A robot's gripping hand needs a hollow neck between two round mild steel flanges, 240 mm across, so that the gripper points 40° away from the tool axis; 600 a year are wanted, for use in coolant mist and chips. From the centre of the first flange's inner face, the centre of the second lies 112.8 mm ahead and 41.0 mm to one side, and that face is tilted 40° towards the same side; on both faces the ring between 120 and 176 mm diameter is free for the joint, except at two slots in the second flange that begin 80 mm from its centre, on the axis about which it is tilted, and the flanges' outer faces are machined once the neck is in place. Two 6 mm hoses and a sensor cable pass through, a 120 mm cylinder on the gripper reaches 12 mm into the neck square to the second face, and gripper and part weigh 55 kg, centred up to 200 mm beyond that face and doubled in an emergency stop.

The two face centres are 120 mm apart, on a line that meets each face 20° off square. A straight tube with a 20° mitre at each end therefore does the job. Bending a tube this wide through 40° in 120 mm would need a radius of only about 175 mm.

I saw it from 150 by 5 mm mild steel tube, which welds readily to the flanges. The mitres lean opposite ways, so the wall is 65 mm long on the inside of the bend and 175 mm on the outside.

The width comes from the gripper's cylinder. Tilted 20°, it reaches 61.2 mm from the tube's axis, and the 140 mm bore leaves 8.8 mm round it. Outside, the mitred end is 160 mm at its longest, which leaves 8 mm for the weld there, and 5 mm beside the slots.

Load hardly matters: 2 × 55 × 9.81 × 0.32 = 345 N m on 79,900 mm³ is 4 MPa. Sawn ends are accurate enough, since the flanges are faced afterwards. The welded neck is painted against coolant.

The part in CadQuery (millimetres):

```python
"""Neck tube. The origin is the centre of the first flange's inner face; z runs along the tube, 20° off the tool axis, and the neck bends towards +x."""

import math

import cadquery as cq

NECK_D = 150
NECK_WALL = 5
NECK_LENGTH = 120
NECK_MITRE = 20

# Side view between the two mitre planes, drawn wider than the tube
reach = NECK_D
rise = reach * math.tan(math.radians(NECK_MITRE))
mitred = (
    cq.Workplane("XZ")
    .polyline([
        (-reach, -rise),
        (reach, rise),
        (reach, NECK_LENGTH - rise),
        (-reach, NECK_LENGTH + rise),
    ])
    .close()
    .extrude(NECK_D, both=True)
)

tube = (
    cq.Workplane("XY", origin=(0, 0, -NECK_D / 2))
    .circle(NECK_D / 2)
    .circle(NECK_D / 2 - NECK_WALL)
    .extrude(NECK_LENGTH + NECK_D)
    .intersect(mitred)
)

result = tube
```
